A 44 g indoor quadcopter needs a 45 mm propeller that turns anticlockwise seen from above and pulls 0.4 N at about 45,000 rpm, on 2.2 mN m. It sits on a 4 mm boss, the datum, from which a smooth 1.5 mm steel shaft stands 5 mm up; the motor's 14 mm body lies 0.6 mm below. The shaft runs in two small ball bearings, and its lower end can be backed through a 3.8 mm hole under the motor. A guard ring of 23.9 mm inner radius surrounds the blades and ends 6 mm above the datum, and nothing of the propeller may stand over it. Users change it by hand tools, in dry rooms and damp halls. The shop's moulding machines fill no polycarbonate thinner than 1 mm. Each aircraft has two, so 100,000 a year.

Thin blades decide the plastic. Polycarbonate would have to be 1 mm thick, while moulded nylon fills 0.7 mm blades with 0.5 mm edges, so I use PA6.

Three cambered blades thicken from 0.7 mm over the outer half to 1.25 mm near the hub. Each weighs about 0.12 g with its centre at 12 mm, so it pulls with 32 N at speed, 6 to 7 MPa at the root. A 0.4 mm fillet joins it to the 4.8 mm hub.

Nylon swells in damp air and would loosen, so the top 2.2 mm of the bore is 1.44 mm, 0.06 mm tight. The rest is 1.53 mm and only guides the shaft, which keeps the pressing force down to an estimated 50 N in moist nylon and 140 N in dry, which is about three times as stiff. The shaft must be backed from below meanwhile, or its bearings take that force. The hub is 5.2 mm tall, so it stays 0.8 mm below the guard's rim, and the tips clear the ring by 1.4 mm.

CAD program (CadQuery, mm):

```python
"""Propeller CCW."""

from math import hypot
import cadquery as cq

PROP_D, HUB_D, HUB_H, BLADES, ROOT_BLEND = 45, 4.8, 5.2, 3, 0.4
PROP_BORE, PROP_GRIP, PROP_TIGHT = 1.53, 2.2, 0.06  # only the top of the bore grips the 1.5 shaft, which is backed from below for pressing
BLADE_EDGE, BLADE_CAMBER = 0.5, 0.05
BLADE_SECTION = [(0, 0), (0.04, 0.2), (0.12, 0.5), (0.3, 0.82), (0.5, 0.97), (0.7, 1), (0.88, 0.85), (0.96, 0.47), (1, 0)]  # chord, fullness
BLADE_ROWS = [
    (1.2, -1.0, 1.2, 1.7, 3.7, 1.6),
    (3, -0.7, 1.4, 3.7, 4.2, 1.25),
    (5, -0.5, 1.5, 5.6, 4.5, 0.95),
    (7.5, -0.4, 1.5, 7.1, 4.6, 0.8),
    (10, -0.3, 1.5, 7.9, 4.5, 0.75),
    (13, -0.2, 1.5, 8.1, 4.2, 0.7),
    (16, -0.1, 1.5, 7.5, 3.9, 0.7),
    (19, -0.1, 1.5, 6.4, 3.4, 0.7),
    (21, -0.1, 1.5, 5.3, 3.0, 0.7),
    (23, -0.1, 1.5, 3.8, 2.5, 0.7),
]
SHAFT_D = 1.5


def blade_lines(row, hand):
    """Upper and lower face of one station, each as points from the trailing to the leading edge."""
    x, y0, z0, y1, z1, thick = row
    lines, upright = ([], []), thick * hypot(1, (z1 - z0) / (y1 - y0))
    for t, full in BLADE_SECTION:
        middle = z0 + (z1 - z0) * t + 4 * BLADE_CAMBER * (y1 - y0) * t * (1 - t)
        half = (BLADE_EDGE + (upright - BLADE_EDGE) * full) / 2
        for line, way in zip(lines, (1, -1)):
            line.append(cq.Vector(x, hand * (y0 + (y1 - y0) * t), middle + way * half))
    return lines


def blade_section(row, hand):
    upper, lower = (cq.Edge.makeSpline(line, parameters=[t for t, _ in BLADE_SECTION]) for line in blade_lines(row, hand))
    return cq.Wire.assembleEdges([
        upper,
        cq.Edge.makeLine(upper.endPoint(), lower.endPoint()),
        lower,
        cq.Edge.makeLine(lower.startPoint(), upper.startPoint()),
    ])


def propeller(hand):
    disc = cq.Workplane("XY").circle(PROP_D / 2).extrude(HUB_H + 1).rotate((0, 0, 0), (0, 0, 1), 180)
    blade = cq.Workplane(obj=cq.Solid.makeLoft([blade_section(row, hand) for row in BLADE_ROWS])).intersect(disc)

    prop = (
        cq.Workplane("XY")
        .circle(HUB_D / 2)
        .extrude(HUB_H)
        .rotate((0, 0, 0), (0, 0, 1), -30 * hand)
        .faces(">Z")
        .edges()
        .fillet(0.3)
    )
    for i in range(BLADES):
        prop = prop.union(blade.rotate((0, 0, 0), (0, 0, 1), i * 360 / BLADES))

    def at_root(edge):
        middle = edge.positionAt(0.5)
        return edge.geomType() == "BSPLINE" and abs(hypot(middle.x, middle.y) - HUB_D / 2) < 0.01

    prop = prop.edges().filter(at_root).fillet(ROOT_BLEND)

    grip, band = (SHAFT_D - PROP_TIGHT) / 2, HUB_H - PROP_GRIP
    bore = (
        cq.Workplane("XZ")
        .polyline([(0, 0), (PROP_BORE / 2 + 0.3, 0), (PROP_BORE / 2, 0.3), (PROP_BORE / 2, band - 0.3), (grip, band), (grip, HUB_H), (0, HUB_H)])
        .close()
        .revolve(360, (0, 0, 0), (0, 1, 0))
    )
    return prop.cut(bore)


result = propeller(1)
```
